This housing closes the motor end of a strain wave gearhead and carries its input bearing. Take z = 0 at its front face, minus toward the motor.

- Gear ring, 82 mm, enters to z −7.3. On its 72 mm circle stand eight screw heads, 7 × 4 mm, at 15° and 75° in each quarter. Four M4 screws at 45° clamp this housing through it, with a sealing washer, 7 × 1 mm, under each head. A 4 mm pin at 90° stands 6 mm proud.
- The front housing's face is at z 0.2, with a 2 mm O-ring between 82 and 87 mm.
- Turning parts: 47 mm across to z −7.3, 34 mm to z −7.8.
- Input seal, 47 × 7 mm, from z −8.8.
- Input bearing, 42 × 9 mm, from z −19.3, fitted from the front.
- Motor adapter: face at z −24.3, set in sealant, 50 mm bore; four M4 screws on a 61 mm circle at 0°, 90°, 180° and 270°, 8 mm deep; a 4 mm pin at 202.5°, 7 mm deep.

Splash water, 7,300 rpm, 800 a year.

Everything here but the screw and pin holes is round and coaxial, so the part is turned from 6061 billet, drilled from both ends and anodised. The ring's pilot and the bearing seat are bored in one set-up; the spigot is turned with the outside.

The housing seats on the gear ring at z −7.3, not on the front housing. That leaves the 0.2 mm gap at the split, which the O-ring closes. Eight pockets, 8 mm across and 4.5 mm deep, clear the screw heads. The four clamping screws sit in counterbores 8 mm deep, which leave 9 mm of metal under them. Their holes pass inside the O-ring, so the sealing washers keep the water out there.

A room 58 mm across and 1 mm deep keeps the turning parts off the floor. The bearing lies partly inside the 50 mm spigot, which saves length and still leaves a 4 mm wall. It rests against a 38 mm shoulder, and a retaining ring in a 44.5 mm groove holds it from the front.

The part in build123d (millimetres):

```python
"""Rear housing, built with z = 0 at its front face.

A name that ends in _AT is a station along the gearhead's axis, measured from the gearhead's mounting face; REAR_AT is this
part's front face.
"""

import math
from build123d import *

BREAK = 0.3  # broken edges
LEAD = 0.5  # lead-in chamfers
CLOSE = 0.01  # play of a close pilot, off the inner piece: here the spigot
DRILL_POINT = 140
PITCH = {4: 0.7, 5: 0.8, 6: 1, 8: 1.25}
CLEARANCE = {4: 4.5, 5: 5.5}
COUNTERBORE = {4: 7.5, 5: 9}
DOWEL_D = 4  # m6
DOWEL_PRESS = 3.98  # reamer for the hole that holds a dowel
DOWEL_FREE = 4.2  # drill for the holes that go over it: a dowel only clocks a piece, and the pilot alone centres it
SPLIT_AT = -73.5
REAR_D, REAR_END_AT, REAR_CHAMFER = 89, -98, 0.8
IN_BEARING_OD = 42
IN_BEARING_W = 9
IN_SEAL_OD = 47
IN_SEAL_W = 7
IN_SEAL_AT = -82.5
SEAL_LEAD_L, SEAL_LEAD_ANGLE = 1, 20
BORE_CLIP = dict(groove=44.5, slot=1.85, t=1.75, lug=5.9, back=4.1)  # DIN 472 42 x 1.75
RING_D = 82
RING_W = 15
RING_AT = -66
RING_CIRCLE = 72
RING_HOLES = 12
RING_SCREW_D = 4
RING_DOWEL_L, RING_DOWEL_IN, RING_DOWEL_ANGLE = 30, 9, 90
RING_ANGLES = [360 / RING_HOLES * (k + 0.5) for k in range(RING_HOLES)]
CORNER_ANGLES = [45, 135, 225, 315]  # the four long housing screws lie behind the adapter's corners
SHORT_ANGLES = [a for a in RING_ANGLES if a not in CORNER_ANGLES]
SEAM = 0.2  # the rear housing seats on the circular spline, and the O-ring closes this gap
HOUSING_HEAD_SINK = 8
HEAD_POCKET_D, HEAD_POCKET_L = 8, 4.5  # over the heads of the spline screws
GREASE_ROOM_D, GREASE_ROOM_L = 58, 1
IN_BEARING_AT, IN_SHOULDER_D = -93, 38  # its circlips leave end play for the motor shaft's growth
ADAPTER_BORE, SPIGOT_L = 50, 6  # H7, bored with the motor's pilot; it sits on the rear housing's spigot
ADAPTER_CIRCLE, ADAPTER_SCREWS, ADAPTER_SCREW_D, ADAPTER_SCREW_L, ADAPTER_GRIP = 61, 4, 4, 25, 17
ADAPTER_DOWEL_IN = 7
ADAPTER_DOWEL_ANGLE = 202.5
RING_END_AT = RING_AT - RING_W
IN_BEARING_END_AT = IN_BEARING_AT - IN_BEARING_W


def thread_length(d, engaged):
    """A thread runs two pitches past its screw's tip."""
    return engaged + 2 * PITCH[d]


ADAPTER_THREAD_L = thread_length(ADAPTER_SCREW_D, ADAPTER_SCREW_L - ADAPTER_GRIP)
SEAL_FLARE = 2 * math.tan(math.radians(SEAL_LEAD_ANGLE))  # of a seal's lead-in, across for each millimetre along
REAR_AT = SPLIT_AT - SEAM
REAR_L = REAR_AT - REAR_END_AT
REAR_FLOOR = RING_END_AT - REAR_AT
GREASE_FLOOR, SEAL_FLOOR = REAR_FLOOR - GREASE_ROOM_L, IN_SEAL_AT - IN_SEAL_W - REAR_AT
REAR_OUTSIDE = [(REAR_D, 0, BREAK), (REAR_D, -REAR_L, REAR_CHAMFER), (ADAPTER_BORE - CLOSE, -REAR_L), (ADAPTER_BORE - CLOSE, -REAR_L - SPIGOT_L, LEAD)]
REAR_BORE = [
    (RING_D, 0, BREAK), (RING_D, REAR_FLOOR), (GREASE_ROOM_D, REAR_FLOOR), (GREASE_ROOM_D, GREASE_FLOOR),
    (IN_SEAL_OD + SEAL_LEAD_L * SEAL_FLARE, GREASE_FLOOR), (IN_SEAL_OD, GREASE_FLOOR - SEAL_LEAD_L), (IN_SEAL_OD, SEAL_FLOOR),
    (IN_BEARING_OD, SEAL_FLOOR, LEAD), (IN_BEARING_OD, IN_BEARING_END_AT - REAR_AT), (IN_SHOULDER_D, IN_BEARING_END_AT - REAR_AT),
    (IN_SHOULDER_D, -REAR_L - SPIGOT_L),
]
FROM_ABOVE = (Align.CENTER, Align.CENTER, Align.MAX)


def with_edges(corners):
    """A contour with its square corners chamfered or rounded: each point as radius + z j, with the centre of the arc that reaches it."""
    points, path = [complex(d / 2, z) for d, z, *_ in corners], []
    for k, (here, (_, _, *edge)) in enumerate(zip(points, corners)):
        if edge:
            back, on = (edge[0] * (p - here) / abs(p - here) for p in (points[k - 1], points[(k + 1) % len(points)]))
            path += [(here + back, None), (here + on, here + back + on if "round" in edge else None)]
        else:
            path.append((here, None))
    return path


def half_section(outside, bore):
    """The sketch between an outside and a bore contour."""
    path = with_edges([*outside, *reversed(bore)])
    with BuildSketch(Plane.XZ) as section:
        with BuildLine():
            for (start, _), (end, centre) in zip(path, path[1:] + path[:1]):
                if centre is None:
                    Line((start.real, start.imag), (end.real, end.imag))
                else:
                    middle = centre + (start + end - 2 * centre) / math.sqrt(2)
                    ThreePointArc(*[(p.real, p.imag) for p in (start, middle, end)])
        make_face()
    return section.sketch


def on_circle(circle_d, angles):
    return [(circle_d / 2 * math.cos(math.radians(a)), circle_d / 2 * math.sin(math.radians(a))) for a in angles]


def evenly(count):
    return [360 * k / count for k in range(count)]


def face(z, toward):
    """Places features on the face at z that looks toward the "output" or the "motor"; their own +Z leaves the metal."""
    return lambda points: [Location((x, y, z), (0 if toward == "output" else 180, 0, 0)) for x, y in points]


def point_length(d):
    return d / 2 / math.tan(math.radians(DRILL_POINT / 2))


def drilled_depth(d, length):
    """The full-size depth of the tap drill under a thread."""
    return length + 1.5 * PITCH[d] + 0.1


def blind_hole(d, length, drill_d, drilled):
    """A chamfered hole of d by length at the mouth of a deeper drilled one, down from z = 0."""
    with BuildPart() as hole:
        with BuildSketch(Plane.XZ):
            step = [(drill_d / 2, -length), (d / 2, -length)] if drill_d < d else []
            Polygon((0, 0), (0, -drilled - point_length(drill_d)), (drill_d / 2, -drilled), *step, (d / 2, -BREAK), (d / 2 + BREAK, 0), align=None)
        revolve(axis=Axis.Z)
    return hole.part


def tapped_hole(d, length, drilled=None):
    return blind_hole(d, length, round(d - PITCH[d], 1), drilled or drilled_depth(d, length))


def dowel_hole(depth):
    """Reamed a little deeper than the pin goes."""
    return blind_hole(DOWEL_PRESS, depth + 0.5, DOWEL_D - 0.2, depth + 1.2)


def free_hole(depth):
    """Goes over a dowel that stands out by depth."""
    return blind_hole(DOWEL_FREE, depth + 0.5, DOWEL_FREE, depth + 0.5)


def ring_section(d_in, d_out, z, width):
    with BuildSketch(Plane.XZ) as section:
        with Locations((d_in / 2, z)):
            Rectangle((d_out - d_in) / 2, width, align=Align.MIN)
    return section.sketch


with BuildPart() as housing:
    revolve(half_section(REAR_OUTSIDE, REAR_BORE), Axis.Z)
    revolve(ring_section(IN_SHOULDER_D, BORE_CLIP["groove"], IN_BEARING_AT - REAR_AT, BORE_CLIP["slot"]), Axis.Z, mode=Mode.SUBTRACT)
    with Locations(*face(-REAR_L, "motor")(on_circle(RING_CIRCLE, CORNER_ANGLES))):
        CounterBoreHole(CLEARANCE[RING_SCREW_D] / 2, COUNTERBORE[RING_SCREW_D] / 2, HOUSING_HEAD_SINK)
    with Locations(*face(-REAR_L, "motor")(on_circle(ADAPTER_CIRCLE, evenly(ADAPTER_SCREWS)))):
        add(tapped_hole(ADAPTER_SCREW_D, ADAPTER_THREAD_L), mode=Mode.SUBTRACT)
    with Locations(*face(-REAR_L, "motor")(on_circle(ADAPTER_CIRCLE, [ADAPTER_DOWEL_ANGLE]))):
        add(dowel_hole(ADAPTER_DOWEL_IN), mode=Mode.SUBTRACT)
    with Locations(*face(REAR_FLOOR, "output")(on_circle(RING_CIRCLE, [RING_DOWEL_ANGLE]))):
        add(free_hole(RING_DOWEL_L - RING_DOWEL_IN - RING_W), mode=Mode.SUBTRACT)
    with Locations(*face(REAR_FLOOR, "output")(on_circle(RING_CIRCLE, SHORT_ANGLES))):
        Cylinder(HEAD_POCKET_D / 2, HEAD_POCKET_L, align=FROM_ABOVE, mode=Mode.SUBTRACT)

result = housing.part
```
